- Where a round arm leaves a drone's two-part plastic body, this part fills the gap against spray and dust.
- Datum: the arm's axis, at the body's outer face as it stands at the seam.
- Arm: level tube of 40 mm diameter, square to the face in plan. The part is pushed on along it before the arm goes into the body.
- Opening: 48 mm high with 5 mm corners, split by the body's seam 12 mm above the axis. Its sides slope: it is 48 mm wide at top and bottom, but at the seam the lower part is about 52.5 mm wide and the upper part 49.5 mm.
- Body wall: 2.4 mm thick, leaning inward by 1.5° both above and below the seam.
- Movement: the arm flexes slightly in flight.
- Sun, pesticide and washing.
- 4,000 a year.

The opening isn't a true square and the wall leans, so a rigid cover would leave gaps. I mould the collar in EPDM, which stands sun and water and gives as the arm moves.

A 48 mm square block, 4 mm deep, enters the opening and centres the part. The sloping sides leave up to 2.2 mm beside it at the seam. A 60 mm square flange, 6 mm thick at the seam, covers that with nearly 4 mm to spare on each side.

The wall leans away from the seam both ways. A flat back would touch only there and stand off 0.3 mm at the opening's top and 0.9 mm at its bottom, so spray could get in beside the block. The back therefore leans 1.5° both ways from a line 12 mm above the axis, which thickens the flange by 1.1 mm at its lower edge and 0.5 mm at its upper one. The collar now fits only one way up, which a raised arrow on the front shows, and it is pushed home once the body is shut.

The bore is 39 mm on a 40 mm tube. That stretch of 2.6 % seals the tube and holds the collar where it is pushed, with no clip.

The mould parts at the back of the flange. The flange's edges taper by 2° to leave it, and its front edge is rounded 2.5 mm.

CAD program (build123d, mm):

```python
"""Arm collar. The flange's back is z = 0 at the body's seam; z points outward along the arm, and -x is up."""

from math import radians, tan
from build123d import *

NOTCH, COLLAR, COLLAR_T = 48, 60, 6
TUBE_D = 40
SEAM, SHELL_DRAFT = 12, 1.5  # the seam's height above the arm's axis, and the wall's lean from it
ADD = Mode.ADD
CUT = Mode.SUBTRACT
Z = Vector(0, 0, 1)
QUARTERS = [(-1, -1), (1, -1), (1, 1), (-1, 1)]


def four(x, y):
    return [(i * x, j * y) for i, j in QUARTERS]


def outline(points, plane=Plane.XY, r=0):
    area = sum(a[0] * b[1] - a[1] * b[0] for a, b in zip(points, [*points[1:], points[0]]))
    with BuildSketch(plane) as sketch:
        Polygon(*(points if area > 0 else points[::-1]), align=None)
        if r:
            fillet(sketch.vertices(), r)
    return sketch.sketch


def pad(w, h, r, plane=Plane.XY, at=(0, 0)):
    return outline([(at[0] + x, at[1] + y) for x, y in four(w / 2, h / 2)], plane, r)


def peg(at, along, d, length, mode=ADD, draft=0):
    plane, tip = Plane(Vector(at), z_dir=along), d / 2 - length * tan(radians(draft))
    add(Solid.make_cone(d / 2, tip, length, plane) if draft else Solid.make_cylinder(d / 2, length, plane), mode=mode)


with BuildPart() as part:
    extrude(pad(COLLAR, COLLAR, 9, Plane.XY.offset(-2)), COLLAR_T + 2, taper=2)
    fillet(part.edges().group_by(Axis.Z)[-1], 2.5)
    # the back is cut to the body's wall, which leans away from the seam both ways
    wall = [(x - SEAM, -abs(x) * tan(radians(SHELL_DRAFT))) for x in (-100, 0, 100)]
    extrude(outline(wall, Plane.XZ), COLLAR, both=True, mode=CUT)
    extrude(pad(NOTCH, NOTCH, 5.5, Plane.XY.offset(1)), -5)  # rooted 1 mm in the flange
    peg((0, 0, -4), Z, TUBE_D - 1, COLLAR_T + 4, CUT)
    extrude(outline([(-26, 0), (-22, -3), (-22, 3)], Plane.XY.offset(COLLAR_T)), 0.5)  # arrow that points up

result = part.part
```
